- Connects a drone's landing leg to its skid tube; 600 needed a year.
- Datum: the crossing point of the two axes.
- Skid: carbon tube 12 mm in diameter, passing straight through. It must slide during assembly and then stay fixed.
- Leg: aluminium tube 18 x 2 mm, fixed for good, its end 8.5 mm from the skid's axis.
- The axes cross at 85 degrees, not square.
- The skid's axis runs 8 mm above the ground.
- Load: about 570 N along the leg in the hardest landing, with scraping on stones.
- Wet grass, mud and sun.

Two tubes crossing at 85 degrees would be slow to machine 600 times a year, so the tee is moulded in glass-filled nylon, PA6-GF30, which stands knocks.

The skid's sleeve is 16 mm across and 38 mm long, and just reaches the ground. The leg's socket is 22 mm across and 21.5 mm deep. It starts at 18.25 mm and opens slightly toward the mouth, which gives draft and room for glue. The walls of sleeve and socket are both about 2 mm, so they cool alike. Webs 3 mm thick brace the socket against the sleeve.

Under the leg's end, 2.4 mm of plastic lies over the skid's way in the middle; as the axes are not square, this thins to 1.6 mm under one edge of the leg's tube. The leg's 100 mm² end presses there with 570 / 100 = 5.7 MPa, which is light. The skid's way is cored in the mould and then drilled to 12.2 mm at the true angle in a jig.

The part in CadQuery (millimetres):

```python
"""Skid tee."""

import math
import cadquery as cq

GLUE = 0.25  # play of a bonded seat, on the diameter
LEG_D = 18
LEG_BEND = 85
LEG_LEAN = 5
SKID_D = 12
TEE_WALL, TEE_L, TEE_H, TEE_SEAT, TEE_BORE, TEE_WEB = 2, 38, 30, 8.5, 12.2, 3
SKID_Z = SKID_D / 2 + TEE_WALL
bend, lean = math.radians(LEG_BEND), math.radians(LEG_LEAN)
TEE_SKEW = math.degrees(math.asin(math.sin(bend) * math.sin(lean)))


def both_sides(half):
    """An outline from its +x half."""
    return [*half, *((-x, y) for x, y in reversed(half))]


def along_skid(body):
    """Turn a body from the z axis onto the skid's axis."""
    return body.rotate((0, 0, 0), (0, 1, 0), 90 - TEE_SKEW)


def tee_skin():
    """The leg's socket stands along z; the skid runs askew to it, nearly along x."""
    sleeve = along_skid(cq.Workplane("XY").cylinder(TEE_L, SKID_Z).edges("%CIRCLE").chamfer(0.8))
    r = LEG_D / 2 + TEE_WALL
    socket = (
        cq.Workplane("XZ")
        .polyline([(0, 0), (SKID_D / 2, 0), (r, TEE_SEAT - 1), (r, TEE_H - 0.8), (r - 0.8, TEE_H), (0, TEE_H)])
        .close()
        .revolve(360, (0, 0), (0, 1))
    )
    webs = (  # webs blend the socket into the sleeve
        cq.Workplane("XZ")
        .polyline(both_sides([(TEE_L / 2 - 2, 0), (TEE_L / 2 - 2, SKID_Z + 1), (LEG_D / 2 + 1, TEE_H - 2)]))
        .close()
        .extrude(TEE_WEB / 2, both=True)
    )
    return sleeve.union(socket).union(webs)


def tee_socket():
    """The leg's seat, with half a degree of draft."""
    r = (LEG_D + GLUE) / 2
    top_r = r + 2 * TEE_H * math.tan(math.radians(0.55))
    top_z = TEE_SEAT + 2 * TEE_H
    return (
        cq.Workplane("XZ")
        .polyline([(0, TEE_SEAT), (r, TEE_SEAT), (top_r, top_z), (0, top_z)])
        .close()
        .revolve(360, (0, 0), (0, 1))
    )


bore = along_skid(cq.Workplane("XY").cylinder(2 * TEE_L, TEE_BORE / 2))

result = tee_skin().cut(tee_socket()).cut(bore)
```
